A cabinet door turns on a 5 mm pin at top and bottom. The door's thin end flange alone would let the pin tilt, so each pin needs a second support inside the corner. From the pin's axis, the door's skin and its side flange are both 6.8 mm away, and a stiffening tube starts 51.5 mm further in.

The lower pin is fixed. It reaches 16 above the door's bottom edge, and a retaining clip sits 13 up. The upper pin is pulled down 9 mm to release the door. It runs inside a spring 7 mm in outside diameter and 35.8 long when fitted, which pushes down with 5 to 10 N and carries a 10 mm washer on top. The same part should serve both ends: 8,000 a year, indoors.

One small channel does both jobs. It is 1.2 mm DC01, 28 high and 14 wide, with legs 24 long, and lies with its edges on the door's skin, where it is welded.

The lower leg has a 5.3 hole that steadies the pin. At the top of the door it is also the spring's seat. The upper leg's hole is 7.6, so the 7 mm spring passes through and is kept from bowing, while the 10 mm washer can't follow and ends the pin's travel. At the bottom of the door, the fixed pin's clip sits just above the lower leg.

The holes are 5.5 from the legs' ends, which leaves 1.3 to the door's side flange, so the guide doesn't foul the fold. At 8,000 a year it is stamped and tumbled, then coated with the door.

The part in CadQuery (millimetres):

```python
"""Pin guide. A channel whose lower leg steadies a pivot. At the top of a door the spring passes its upper leg (+x) and seats on the lower."""

import cadquery as cq

DOOR_T = 1.2
PIN_HOLE = 5.3
PIN_IN = 8
GUIDE_H = 28
GUIDE_L = 24
GUIDE_W = 14
GUIDE_HOLE = 7.6
GUIDE_REACH = 5.5
GUIDE_Y = DOOR_T + GUIDE_W / 2 - PIN_IN


def folded(t, length, span, high):
    """A folded strip, with an inside radius of one thickness."""
    inside = (
        cq.Workplane("XY", origin=(0, 0, t))
        .box(span - 2 * t, length, high, centered=(True, True, False))
        .edges("|Y and <Z")
        .fillet(t)
    )
    return (
        cq.Workplane("XY")
        .box(span, length, high, centered=(True, True, False))
        .edges("|Y and <Z")
        .fillet(2 * t)
        .cut(inside)
    )


guide = folded(DOOR_T, GUIDE_W, GUIDE_H, GUIDE_L)
for s, d in ((1, GUIDE_HOLE), (-1, PIN_HOLE)):
    guide = guide.cut(
        cq.Workplane("YZ", origin=(0, GUIDE_Y, GUIDE_L - GUIDE_REACH))
        .circle(d / 2)
        .extrude(s * GUIDE_H)
    )

result = guide
```
